When a user squeezes a pocket multitool, the hand also presses on its shut knife, scissors and cap opener, and this part has to stop them before an edge reaches a spring. It sits in 2.5 mm holes through three dividers, each 1.0 mm thick with 2.25 mm between them, so 7.5 mm over all; knife and scissors lie in the two gaps and land 1.2 mm below the hole's axis, while the opener lies outside the last divider, in a 2.25 mm space closed by the outer plate, and lands 1.6 mm below it. A file moves right against the opposite face of the stack and must pass freely. Together the tools can push with 1.2 kN; 100,000 a year, exposed to sweat.

The opener lies outside the dividers, so a plain pin would need some other way to stay in. A head solves both problems: 3.2 mm across and 2.1 mm high, it is the opener's stop, and the outer plate shuts it in with 0.15 mm to spare. Nothing has to be riveted.

The shank is 2.45 mm, for the 2.5 mm holes, and 7.4 mm long. It ends 0.1 mm inside the last divider and so cannot touch the file. A 0.2 mm chamfer leads it in.

Even if one tool in a gap brought the whole 1.2 kN, two sections of 4.7 mm² would share it, at about 127 MPa in shear. Drawn 304 wire, headed and tumbled, should carry that without hardening. The opener's push crosses only one section; if it brought all 1.2 kN, that would be 255 MPa in shear. It also bends the shank, for it lands on the head, on average 1.05 mm outside the divider: 1.26 N·m on a section modulus of 1.44 mm³ is about 870 MPa, at which wire soft enough to head is likely to take a set. A third of the push would give 290 MPa. The full push on the opener alone is a case to be tested. The head takes about 3.6 mm of wire, less than one and a half diameters, which heads easily.

The model, in CadQuery:

```python
"""Stop pin. Passes through the three dividers; its head is shut in between the divider beside the opener and the outer plate."""

import cadquery as cq

PIN_PLAY = 0.05
POINT = 0.4
STOP_D = 2.5
STOP_L = 7.4
STOP_HEAD_D = 3.2
STOP_HEAD_H = 2.1

head = cq.Workplane("XY").circle(STOP_HEAD_D / 2).extrude(-STOP_HEAD_H)
pin = (
    cq.Workplane("XY")
    .circle((STOP_D - PIN_PLAY) / 2)
    .extrude(STOP_L)
    .faces(">Z")
    .edges()
    .chamfer(POINT / 2)
)

result = head.union(pin)
```
